- A cargo box hangs from its lid under a drone. One of these on each long side holds lid and box together; 80 a year.
- Datum: the outer edge of the rim, at the lid's top.
- Lid and rim together are 16 mm thick. The lid's top edge is rounded to a radius of 2.5 mm. The box wall lies 7 mm in from the edge, below the rim.
- The lid has a groove 5 mm wide, 1.9 mm deep and 61 mm long, centred 26 mm in from the edge.
- On the midline a 5 mm pin ends 43.5 mm in and 10 mm above the lid. It must be free to slide out over this part.
- Load: 330 N pulling lid and box apart in a hard landing.
- Opened by hand, in gloves, many times.

It is a C-shaped spring, 60 mm long, pushed on from the side. Sintered PA12 suits it: it bends without breaking, and the whole shape comes out in one piece.

A jaw reaches 7 mm under the rim, and a 2 mm arm runs 24 mm over the lid. There a 1.6 mm barb drops into the groove. To pass the lid's edge the arm lifts by 1.6 mm, a strain of 1.5 x 2 x 1.6 / 24² = 0.8 %, which the nylon takes again and again.

The hanging load goes through the back, 4.9 mm thick, and not through the barb. The arm's root sees about 330 x 2.6 / 40 = 21 MPa, under half the material's strength.

Behind the barb the tip curls up to 10 mm, for a gloved finger. A gap 16 mm wide in its middle lets the pin slide past.

The part in CadQuery (millimetres):

```python
"""Box clasp. It is pushed over rim and lid until its barb drops into the lid's groove; a finger under the tip frees it. x = 0 is the rim's edge, and the lid's top lies at z = 278."""

import cadquery as cq

RIM_Z = 262
LID_TOP = 278
CLASP_L = 60
CLASP_ARM, CLASP_BARB = 24, 1.6

tip = [(0, 0), (0, -CLASP_BARB), (-1, -CLASP_BARB), (-6, 1.5), (-10, 8), (-16, 8.5), (-16, 10.2), (-9, 9.8), (-4.8, 3), (-3, 2)]
arm = [(0.1, 0.5), *[(x - CLASP_ARM, z) for x, z in tip], (3, 2.5), (5, 0)]
jaw = [(5, -2), (2, -5), (2, -13), (-1, -13), (-1, -4), (-7, -3), (-7, -1.4), (-5, 0), (0.1, 0)]

clasp = (
    cq.Workplane("XZ")
    .polyline([(x, LID_TOP + z) for x, z in arm] + [(x, RIM_Z + z) for x, z in jaw])
    .close()
    .extrude(CLASP_L / 2, both=True)
)

# clears the bail pin's end
pin_clearance = cq.Workplane("XY", origin=(-CLASP_ARM - 20, 0, LID_TOP)).box(14, 16, 12, centered=(False, True, False))

result = clasp.cut(pin_clearance)
```
